Fingers, grit and cables must stay out of the slewing pinion on our robot's arm. Please design the side wall round it; 20 a year.

Zero height is the top of the fixed base flange, and the slewing axis is the origin, mm. The pinion's axis is at x 130, its teeth reach a radius of 35, and it stands between heights 17.5 and 39.5. Above it is a steel plate from 46.5 to 56, with a rounded lobe of 43 radius about the pinion's axis and straight sides toward the column. The slewing motor's own plate lies flat on top of it, out to the same radius round the end; toward the column it widens, and reaches 60 to each side. A round steel shroud of 106 outside radius surrounds the main gear and is open toward the pinion. A thin floor plate, also 43 in radius, will close the bottom.

All of this but the main gear, which is fixed, turns together over the base flange, whose bolt heads stand 10 high at a radius of 117. There is no working load beyond a knock from a boot or a stone.

The bolt heads decide how low this wall may go. They are 10 mm high and the cover sweeps over them, so it starts at 13.5, which leaves about 3.5 mm. It ends level with the top of the plate at 56, so it overlaps the lobe's full thickness and can be welded there. The weld runs inside, in the corner under the plate, so that no bead lifts the motor's plate. That makes it 42.5 mm tall.

In plan it is a U with an inside radius of 43.1: 0.1 of play on the lobe and floor, and 8 mm of air round the teeth. Its straight legs run back to x 97, where they meet the shroud's outer face, so the weld closes the corner.

I cut a strip of 2.28 mm S235 on the laser and roll it to the U. That sheet shrugs off a boot and welds easily to the thicker plate. A pressed or moulded cover would need a tool that 20 pieces never repay.

CAD program (CadQuery, mm):

```python
"""Pinion cover. Its lower edge is at z = 0, 13.5 above the top of the base flange; DRIVE_PLATE_Z and COVER_Z are heights above the ground."""

import cadquery as cq

T23 = 2.28
T95 = 9.53
MODULE = 2.5
GEAR_TEETH = 78
PINION_TEETH = 26
PINION_U = MODULE * (GEAR_TEETH + PINION_TEETH) / 2
DRIVE_PLATE_Z = 540
DRIVE_PLATE_TOP = DRIVE_PLATE_Z + T95
DRIVE_LOBE = 43
COVER_U = 97
COVER_Z = 507
COVER_H = DRIVE_PLATE_TOP - COVER_Z

INNER_R = DRIVE_LOBE + 0.1
OUTER_R = INNER_R + T23

result = (
    cq.Workplane("XY")
    .moveTo(COVER_U, -OUTER_R)
    .lineTo(PINION_U, -OUTER_R)
    .threePointArc((PINION_U + OUTER_R, 0), (PINION_U, OUTER_R))
    .lineTo(COVER_U, OUTER_R)
    .lineTo(COVER_U, INNER_R)
    .lineTo(PINION_U, INNER_R)
    .threePointArc((PINION_U + INNER_R, 0), (PINION_U, -INNER_R))
    .lineTo(COVER_U, -INNER_R)
    .close()
    .extrude(COVER_H)
)
```
